- Holds the fixed end of the rod that keeps a palletizing robot's wrist level.
- Datum: the pin's axis, which lies level and crosswise.
- Below it is a flat steel bar, 70 mm wide, its top 96.7 mm under the axis. It runs from 32 mm behind the axis to 261 mm in front.
- The pin sits in a round boss, 70 mm in diameter and 36 long.
- The rod pulls or pushes with up to 6.5 kN in any direction in its plane. That plane lies 46 mm to the side of the lug's middle.
- Load reverses with every bag. Indoors, dusty, painted.
- 150 a year.

The side offset decides the thickness. A vertical 6.5 kN, 46 mm off the plate's middle, bends the foot sideways with 299 N m. On a foot 185 mm long, 20 mm of plate sees 24 MPa; 12 mm would see 67 MPa, too much for a weld that is loaded with every bag. So the lug is 20 mm S235, plasma cut.

The foot starts 7 mm behind the pin and runs 178 mm forward, where the bar below offers length. Straight flanks run tangent to a 48 mm radius round the pin, the rear one from the foot, the front one from a 35 mm high nose.

The hole for the boss is milled to 70.4 mm, because a plasma edge is too rough to place it for welding. 12.8 mm of plate remains around it.

The model, in FreeCAD:

```python
"""Horn lug.

x runs forward and y up, from the robot's waist axis at floor level: the pin's axis is at x = -198, y = 1474.7. z runs through the thickness, toward the rod.
"""

import math
import FreeCAD as App
import Part
from FreeCAD import Vector

def polar(radius, degrees):
    return radius * math.cos(math.radians(degrees)), radius * math.sin(math.radians(degrees))


SHOULDER_OUT, SHOULDER_UP = 185, 1258
REAR_HORN = polar(440, 150.5)
WELD_GAP = 0.4
FIN_THICK = 12
FIN_TOP = 1366
LUG_THICK, LUG_FOOT, LUG_NOSE, HORN_RADIUS = 20, (-205, -20), 35, 48
HORN_BOSS = 70


def tangent_to(centre, radius, point, side):
    """Where a line from the point touches the circle."""
    dx, dy = point[0] - centre[0], point[1] - centre[1]
    x, y = polar(radius, math.degrees(math.atan2(dy, dx) + side * math.acos(radius / math.hypot(dx, dy))))
    return centre[0] + x, centre[1] + y


pin, foot = (SHOULDER_OUT + REAR_HORN[0], SHOULDER_UP + REAR_HORN[1]), FIN_TOP + FIN_THICK
back, nose = (LUG_FOOT[0], foot), (LUG_FOOT[1], foot + LUG_NOSE)
points = [Vector(x, y, 0) for x, y in (
    tangent_to(pin, HORN_RADIUS, back, -1), back, (LUG_FOOT[1], foot), nose, tangent_to(pin, HORN_RADIUS, nose, 1))]
sides = Part.makePolygon(points)
arc = Part.Arc(points[-1], Vector(pin[0], pin[1] + HORN_RADIUS, 0), points[0]).toShape()
lug = Part.Face(Part.Wire(sides.Edges + [arc])).extrude(Vector(0, 0, LUG_THICK))
lug = lug.cut(Part.makeCylinder((HORN_BOSS + WELD_GAP) / 2, LUG_THICK + 2, Vector(pin[0], pin[1], -1)))

result = lug
Part.show(result)
```
